- Closes the rear of a servo gearbox and carries the motor. z runs from the gearbox's output flange toward the motor.
- Housing face at z = 62, 130 round with flats 115 apart. Four M6 threads, 15 deep, on a 118 circle, 32° from the flats' normals.
- A bearing outer ring, 105 diameter, stands out of the housing to z = 68 and can centre this part. Round it, in a groove of 110.5 outside diameter in the housing face, lies a 2 mm O-ring that needs a flat face to seal against.
- Inside turns a carrier, 82 diameter, to z = 91.
- Shaft seal 40 × 58 × 7, z = 92 to 99.
- Clamp collar, 60 diameter, z = 103 to 117; its screw head sweeps 63. A 5 mm hex key must reach the screw from one flat, 24 off the axis, at z = 110. That way in must close tight.
- Motor face at z = 121.5: 115 square, 95 pilot 3 high, four M8 on a 115 circle on the diagonals.
- 68 N m, wipe-down, up to 90 °C, low mass. 3,000 a year.

Low mass and modest torque suit 6061-T6, anodised against cleaners. Extruded square bar already has the motor's outline, so a saw cut and turning from both ends give the shape.

The seat is 104.96, a 0.04 press on the bearing ring, so it centres the motor without dowels. Aluminium outgrows steel by about 0.0012 mm per kelvin here, so the press is gone some 33 K above room temperature; above that the screws hold the position.

The carrier has 1 mm of air in an 84 bore. A wall behind it holds the seal, and a 90 cavity clears the collar and its screw head.

The M6 heads sit 37.5 deep, at z = 84, so a 35 mm screw reaches 13 into the housing. At 32° their 11 mm counterbores stay 3.8 clear of the M8 threads. The key enters through a 9 mm hole, closed by an M10 × 1 taper plug.

The part in FreeCAD (millimetres):

```python
"""Motor adapter. Rear cover and motor flange in one piece; the rear bearing's outer ring centres it."""

import math
import FreeCAD as App
import Part
from FreeCAD import Vector

FRAME = 115
CORNER_D = 152
BOLTS = 4
BOLT_ANGLE = 45
WAIST_D, JOINT_X, MOTOR_FACE_X = 130, 62, 121.5
FLARE_X = 77  # the adapter opens at 45 degrees from the waist to its corners
BREAK, EDGE, LEAD_IN = 0.3, 0.5, 1  # chamfers
SHOULDER_R = 0.8
REAR_BEARING = 75, 105, 16, 4.8, 8.7, 18  # 61915
REAR_BEARING_X = 52
REAR_SHOULDER_X = REAR_BEARING_X + REAR_BEARING[2]
PRESS = 0.01  # the seat on the bearing ring takes four times this, P7
INPUT_SEAL = 40, 58, 7
INPUT_SEAL_X = 92
COLLAR_X = 103
COLLAR_W = 14
CLAMP_OFFSET = 24
CARRIER_ROOM_D, WALL_BORE_D, CAVITY_D, CAVITY_X = 84, 44, 90, 102
ADAPTER_SEAT_D, ADAPTER_SEAT_X = REAR_BEARING[1] - 4 * PRESS, REAR_SHOULDER_X + 0.2
RING_CLEAR_D, RING_CLEAR_L = 97, 1  # clears the rear bearing's cage and inner ring
MOTOR_PILOT_D, MOTOR_PILOT_L = 95 + 0.02, 5  # G7, for a pilot 3 high
MOTOR_CIRCLE, MOTOR_THREAD, MOTOR_DRILL_D, MOTOR_THREAD_L, MOTOR_DRILL_L = 115, 8, 6.8, 16, 20
PLUG_THREAD = 10
PLUG_DRILL_D = 9
PLUG_THREAD_L = 10
PLUG_DRILL_L = 24
SCREWS = 4
SCREW_CIRCLE = 118
SCREW_ANGLE = 32
SCREW_SEAT_X = 84
SCREW_HOLE_D = 6.6
SCREW_HEAD_ROOM_D = 11
DRILL_POINT = 140


def contour(corners):
    """The closed outline as segments (start, end, centre of the arc or None), in radius and z."""
    points = [Vector(corner[0] / 2, 0, corner[1]) for corner in corners]
    eased = []
    for k, (point, corner) in enumerate(zip(points, corners)):
        size = corner[2] if len(corner) > 2 else 0
        back, on = ((points[(k + step) % len(points)] - point).normalize() for step in (-1, 1))
        half_angle = back.getAngle(on) / 2
        leg = size if size >= 0 else -size / math.tan(half_angle)
        centre = point - (back + on).normalize() * (size / math.sin(half_angle)) if size < 0 else None
        eased.append((point + back * leg, point + on * leg, centre))
    segments = []
    for (start, end, centre), (following, _, _) in zip(eased, eased[1:] + eased[:1]):
        segments += [(a, b, c) for a, b, c in ((start, end, centre), (end, following, None)) if (a - b).Length > 1e-6]
    return segments


def half_section(corners):
    edges = []
    for start, end, centre in contour(corners):
        if centre is None:
            edges.append(Part.LineSegment(start, end).toShape())
        else:
            middle = centre + ((start + end) * 0.5 - centre).normalize() * (start - centre).Length
            edges.append(Part.Arc(start, middle, end).toShape())
    return Part.Face(Part.Wire(edges))


def point_length(d):
    return d / 2 / math.tan(math.radians(DRILL_POINT / 2))


def tapped_hole(thread, thread_l, drill_d, drill_l):
    """A blind tapped hole, from its mouth at the origin down along -Z."""
    return half_section([
        (0, 0), (thread + 0.6, 0), (thread, -0.3), (thread, -thread_l), (drill_d, -thread_l),
        (drill_d, -drill_l), (0, -drill_l - point_length(drill_d))]).revolve(Vector(0, 0, 0), Vector(0, 0, 1), 360)


def polar_points(circle, count, start_angle):
    angles = [math.radians(start_angle + k * 360 / count) for k in range(count)]
    return [Vector(circle / 2 * math.cos(a), circle / 2 * math.sin(a), 0) for a in angles]


ADAPTER_OUTLINE = [
    (ADAPTER_SEAT_D, JOINT_X, BREAK), (WAIST_D, JOINT_X, BREAK), (WAIST_D, FLARE_X, -SHOULDER_R),
    (CORNER_D, FLARE_X + (CORNER_D - WAIST_D) / 2), (CORNER_D, MOTOR_FACE_X, EDGE), (MOTOR_PILOT_D, MOTOR_FACE_X, EDGE),
    (MOTOR_PILOT_D, MOTOR_FACE_X - MOTOR_PILOT_L), (CAVITY_D, MOTOR_FACE_X - MOTOR_PILOT_L), (CAVITY_D, CAVITY_X),
    (WALL_BORE_D, CAVITY_X), (WALL_BORE_D, INPUT_SEAL_X + INPUT_SEAL[2]), (INPUT_SEAL[1], INPUT_SEAL_X + INPUT_SEAL[2]),
    (INPUT_SEAL[1], INPUT_SEAL_X, LEAD_IN), (CARRIER_ROOM_D, INPUT_SEAL_X), (CARRIER_ROOM_D, REAR_SHOULDER_X + RING_CLEAR_L),
    (RING_CLEAR_D, REAR_SHOULDER_X + RING_CLEAR_L), (RING_CLEAR_D, ADAPTER_SEAT_X), (ADAPTER_SEAT_D, ADAPTER_SEAT_X)]
CLAMP_X = COLLAR_X + COLLAR_W / 2

adapter = half_section(ADAPTER_OUTLINE).revolve(Vector(0, 0, 0), Vector(0, 0, 1), 360)
adapter = adapter.common(Part.makeBox(FRAME, FRAME, MOTOR_FACE_X, Vector(-FRAME / 2, -FRAME / 2, 0)))

holes = []
for point in polar_points(SCREW_CIRCLE, SCREWS, SCREW_ANGLE):
    holes.append(Part.makeCylinder(SCREW_HOLE_D / 2, MOTOR_FACE_X, point))
    holes.append(Part.makeCylinder(
        SCREW_HEAD_ROOM_D / 2, MOTOR_FACE_X - SCREW_SEAT_X, point + Vector(0, 0, SCREW_SEAT_X)))

motor_hole = tapped_hole(MOTOR_THREAD, MOTOR_THREAD_L, MOTOR_DRILL_D, MOTOR_DRILL_L)
for point in polar_points(MOTOR_CIRCLE, BOLTS, BOLT_ANGLE):
    holes.append(motor_hole.translated(point + Vector(0, 0, MOTOR_FACE_X)))

# The key's way to the clamp screw
plug_hole = tapped_hole(PLUG_THREAD, PLUG_THREAD_L, PLUG_DRILL_D, PLUG_DRILL_L)
plug_hole.Placement = App.Placement(
    Vector(-FRAME / 2, CLAMP_OFFSET, CLAMP_X), App.Rotation(Vector(0, 1, 0), -90))
holes.append(plug_hole)

for hole in holes:
    adapter = adapter.cut(hole)

result = adapter.removeSplitter()
Part.show(result)
```
